Lower end of a robot's upper arm, holding the elbow servo; 24 a year. Datum: elbow axis along x; y rearward, z up.

- Upper arm: 30 × 20 mm tube, 2 mm wall, ending at z 47, with M4 cross bolts at z 57 and 82.
- Servo: 25 mm wide, x −20 to 15, z −10 to 35, output toward +x, with a 20 mm horn that reaches x 20. Rear M3 threads at z 16 and 30, y ±8.5; front socket at z 28. It goes in from below.
- Bearings with outer faces at x ±30: 32 × 7 mm at +x, 16 × 5 mm at −x. The forearm's cheeks turn outside x ±31.
- The forearm's flat bridge, 61 mm across, lies at z −25. It folds 100° forward and must stop 4° behind straight.
- Arm covers leave an 86 × 75 mm opening at z 45, to be closed except for a lead with a 9 × 5 mm plug.

A guest may push the hand, 281 mm below, with 30 N.

Tube end, servo cage, two bearing seats, a stop and a lid meet here within 120 mm. Printed in PA12 they become one piece; machined, they would be several bolted together.

The 30 N push makes 8.4 N m at the axis. The bearings stand 54 mm apart, so each takes about 156 N from a sideways push. A backward push lands on the heel and puts about 265 N on each. End walls of 9 and 10 mm carry that easily: it is 3.3 MPa on the smaller seat. Seats have 0.3 mm of play, and the bearings are bonded in once they are lined up. Side walls 3 mm thick close the cage, while the bottom stays open for the servo. A window in the +x wall reaches its front socket.

A 44 mm plug fills the tube, long enough for both bolts. Behind the cage a heel reaches to y 22, its sole cut at 4° so the forearm's bridge lands flat; at the middle of the sole the lever is 16 mm, so 8.4 N m there is about 530 N, or 1 MPa. The gap between heel and bridge opens as the arm folds, and closes on a finger as it straightens: the servo's stall torque of 4.9 N m is about 240 N at the heel's edge. Before the arm runs near guests, the servo must be limited to its rated 1.6 N m, about 80 N there; the model still lacks this limit, and the control board's designer is asked to store it in the servo. It still lifts the level forearm, which takes about 0.9 N m with 0.2 kg hung on the hand. Where the arm straightens downward, that weight can add about 45 N to the pinch.

The 84 × 72 × 4 mm plate closes the covers, with an 11 mm hole for the lead.

The part in CadQuery (millimetres):

```python
"""Elbow bracket. Closes the upper arm; its origin is on the elbow's axis, and the servo slides in from below."""

import math
import cadquery as cq

CLEAR = {3: 3.4, 4: 4.5, 5: 5.5, 6: 6.6}
BEARINGS = {"688": (8, 16, 5), "6804": (20, 32, 7)}
LEAD_IN = 0.5
PLAY = 0.3  # wherever printed nylon fits another piece; bearings and dowels are bonded into it
SMALL = dict(holes=[(x, y) for x in (16, 30) for y in (-8.5, 8.5)])
OVERRUN = 4
MESH_HOLE = 3.9
KNUCKLE = dict(half=30, width=32, bridge=25, heel=22, window=(12, 22, 43))
DRIVE_END = dict(way=1, bearing="6804", wall=9, hub=20, radius=20)
IDLER_END = dict(way=-1, bearing="688", wall=10, hub=16)  # its small cheek leaves the servo's screws in reach
SPAR = dict(size=(30, 20), wall=2, z=(-203, -45), bolts=(-55, -80, -168, -193), plug=44)
ELBOW_Z = -250
ELBOW_PLATE = dict(size=(84, 72, 4), corner=9, cable=(26, 0, 11))

PLUG = [size - 2 * SPAR["wall"] - PLAY for size in SPAR["size"]]
KNUCKLE_ENDS = (DRIVE_END, IDLER_END)


def spar_plug(z, bolts):
    """A plug that goes into the spar's end, with a lead-in and two bolt holes."""
    section = cq.Sketch().rect(*PLUG).vertices().fillet(1.5)
    length = SPAR["plug"] - 1
    plug = cq.Workplane("XY", origin=(0, 0, z)).placeSketch(section).extrude(length)
    lead_in = cq.Workplane("XY", origin=(0, 0, z + length)).placeSketch(section).extrude(1, taper=40)
    bolt_holes = (
        cq.Workplane("XZ")
        .pushPoints([(0, v) for v in bolts])
        .circle(CLEAR[4] / 2)
        .extrude(20, both=True)
    )
    return plug.union(lead_in).cut(bolt_holes)


def knuckle_wall(end, length):
    """An end wall of the servo's cage, running up from the axis."""
    depth = -end["way"] * end["wall"]
    return (
        cq.Workplane("YZ", origin=(end["way"] * KNUCKLE["half"], 0, 0))
        .circle(end["hub"])
        .extrude(depth)
        .moveTo(0, length / 2)
        .rect(KNUCKLE["width"], length)
        .extrude(depth)
    )


def bearing_seat(end):
    """The space for a bearing, with a land behind it."""
    _, outside, depth = BEARINGS[end["bearing"]]
    r, land, wall = (outside + PLAY) / 2, outside / 2 - 1.5, end["wall"]
    profile = [(0, 0), (r + LEAD_IN, 0), (r, -LEAD_IN), (r, -depth), (land, -depth), (land, -wall), (0, -wall)]
    return (
        cq.Workplane("XY")
        .polyline([(end["way"] * (KNUCKLE["half"] + h), radius) for radius, h in profile])
        .close()
        .revolve(360, (0, 0, 0), (1, 0, 0))
    )


top, past = SPAR["z"][0] - ELBOW_Z, math.radians(OVERRUN)
half, heel = KNUCKLE["half"], KNUCKLE["heel"]
side, flare = KNUCKLE["width"] / 2, DRIVE_END["radius"] + 6
length, width, thickness = ELBOW_PLATE["size"]


def sole(y):
    return (y, (y * math.sin(past) - KNUCKLE["bridge"]) / math.cos(past))


bracket = (
    cq.Workplane("XY", origin=(0, 0, top - thickness))
    .rect(length, width)
    .extrude(thickness)
    .edges("|Z")
    .fillet(ELBOW_PLATE["corner"])
)
bracket = bracket.union(spar_plug(top, [z - ELBOW_Z for z in SPAR["bolts"][2:]]))
for end in KNUCKLE_ENDS:
    bracket = bracket.union(knuckle_wall(end, top - 1))

side_wall = (
    cq.Workplane("XZ", origin=(0, 3 - side, 0))
    .moveTo(0, -6)
    .lineTo(half, -6)
    .lineTo(half, flare - 2)
    .tangentArcPoint((half + 2, flare), relative=False)
    .lineTo(length / 2 - 4, flare)
    .tangentArcPoint((length / 2, flare + 4), relative=False)
    .lineTo(length / 2, top - 1)
    .lineTo(0, top - 1)
    .close()
    .extrude(3)
    .mirror("YZ", union=True)
)
bracket = bracket.union(side_wall).union(side_wall.mirror("XZ"))

# a heel that stops the fork's bridge from folding backward
bracket = bracket.union(
    cq.Workplane("YZ")
    .polyline([sole(side - 3), sole(heel), (heel, 0), (side, DRIVE_END["radius"]), (side - 3, DRIVE_END["radius"])])
    .close()
    .extrude(half, both=True)
)

# In the cage: the bearings' seats, the servo's screws, and a window at its front socket
for end in KNUCKLE_ENDS:
    bracket = bracket.cut(bearing_seat(end))

back = cq.Workplane(cq.Plane(origin=(-half, 0, 0), xDir=(0, 0, 1), normal=(-1, 0, 0)))
bracket = (
    bracket.copyWorkplane(back)
    .pushPoints(SMALL["holes"])
    .cboreHole(MESH_HOLE, 6.2, IDLER_END["wall"] - 4, depth=IDLER_END["wall"])
)

window, near, far = KNUCKLE["window"]
bracket = bracket.cut(
    cq.Workplane("YZ", origin=(half - DRIVE_END["wall"], 0, 0))
    .center(0, (near + far) / 2)
    .rect(window, far - near)
    .extrude(DRIVE_END["wall"])
    .edges("|X")
    .fillet(2)
)

x, y, diameter = ELBOW_PLATE["cable"]
bracket = bracket.cut(
    cq.Workplane("XY", origin=(x, y, top - thickness)).circle(diameter / 2).extrude(thickness)
)

result = bracket
```
